- Job: one 0.5 mm sheet of a rotor core, under the first or last of four rows of magnets. 130 a motor, 520,000 a year.
- Magnets: eight a row, each a 38 degree arc with an inner radius of 47.1 mm, on 0.1 mm of glue. They must be held in angle while the glue cures.
- To cancel cogging, the last row stands 5.625 degrees ahead of the shaft's slot and the first row 5.625 degrees behind it. One kind of sheet should serve both.
- Shaft: 48.06 mm diameter, with a slot 6 mm wide whose floor is 21.3 mm from the axis.
- The row passes on a quarter of 54 N m, at up to 3,000 rpm. Low inertia is wanted.
- The motor's stator sheets have a 105 mm bore, and strip is a large part of the cost.

Strip cost settles the source: the sheet is blanked from the disc that the stator's 105 mm bore would otherwise waste, in the same progressive die. So it shares the stator's steel, M400-50A.

The rim is 94 mm across, with eight nibs 5.5 mm wide and 1 mm high. Neighbouring magnets leave about 5.7 mm between them, so each is located to about 0.1 mm a side.

A tab in the 48 mm bore, 5.9 mm wide and 2.5 mm high, stands 5.625 degrees off the middle of a pole. In the shaft's slot it sets the row ahead; turned over, the same sheet sets it as far behind. The bore presses on the shaft by 0.06 mm, and the tab backs up that grip.

Eight 10 mm holes on a 71 mm circle lighten the core. They lie on the poles' centre lines, where the flux divides to either side and little of it runs round the core.

The part in FreeCAD (millimetres):

```python
"""End row lamination."""

import FreeCAD as App
import Part
from FreeCAD import Vector

SHEET = 0.5
SLOTS = 24
POLES = 8
MAGNET_ROWS = 4
SKEW = 360 / SLOTS / MAGNET_ROWS
ROW_ANGLES = [(row - (MAGNET_ROWS - 1) / 2) * SKEW for row in range(MAGNET_ROWS)]
NIB_W, NIB_H = 5.5, 1  # each magnet lies between two nibs of the core, with 0.1 a side
CORE_D = 94
CORE_BORE = 48
CORE_KEY_W, CORE_KEY_H, CORE_KEY_PLAY = 6, 2.5, 0.1  # a tab on each sheet lies in a slot of the shaft
CORE_HOLES, CORE_HOLE_D, CORE_HOLE_CIRCLE = 8, 10, 71

ORIGIN = Vector(0, 0, 0)
Z_AXIS = Vector(0, 0, 1)


def rounded_block(length, width, corner, radius, angle):
    """A sheet-thick block with rounded corners, its middle at radius and angle."""
    block = Part.makeBox(length, width, SHEET, Vector(radius - length / 2, -width / 2, 0))
    uprights = [e for e in block.Edges if e.BoundBox.XLength < 0.01 and e.BoundBox.YLength < 0.01]
    return block.makeFillet(corner, uprights).rotated(ORIGIN, Z_AXIS, angle)


def core_bore(skew):
    """The tab lies skew degrees before the middle of a pole."""
    bore = Part.makeCylinder(CORE_BORE / 2, SHEET)
    tab = rounded_block(2 * CORE_KEY_H, CORE_KEY_W - CORE_KEY_PLAY, 0.5, CORE_BORE / 2, -skew)
    return bore.cut(tab)


def core_outline():
    """The magnets' beds, the first on +X, and the nibs between them."""
    # the seam of the disc lies under a nib
    disc = Part.makeCylinder(CORE_D / 2, SHEET).rotated(ORIGIN, Z_AXIS, 180 / POLES)
    nibs = [
        rounded_block(2 * NIB_H, NIB_W, 0.3, CORE_D / 2, (i + 0.5) * 360 / POLES)
        for i in range(POLES)
    ]
    return disc.multiFuse(nibs).removeSplitter()


skew = ROW_ANGLES[-1]

lamination = core_outline().cut(core_bore(skew))
for i in range(CORE_HOLES):
    hole = Part.makeCylinder(CORE_HOLE_D / 2, SHEET, Vector(CORE_HOLE_CIRCLE / 2, 0, 0))
    lamination = lamination.cut(hole.rotated(ORIGIN, Z_AXIS, i * 360 / CORE_HOLES))

result = lamination.removeSplitter()
Part.show(result)
```
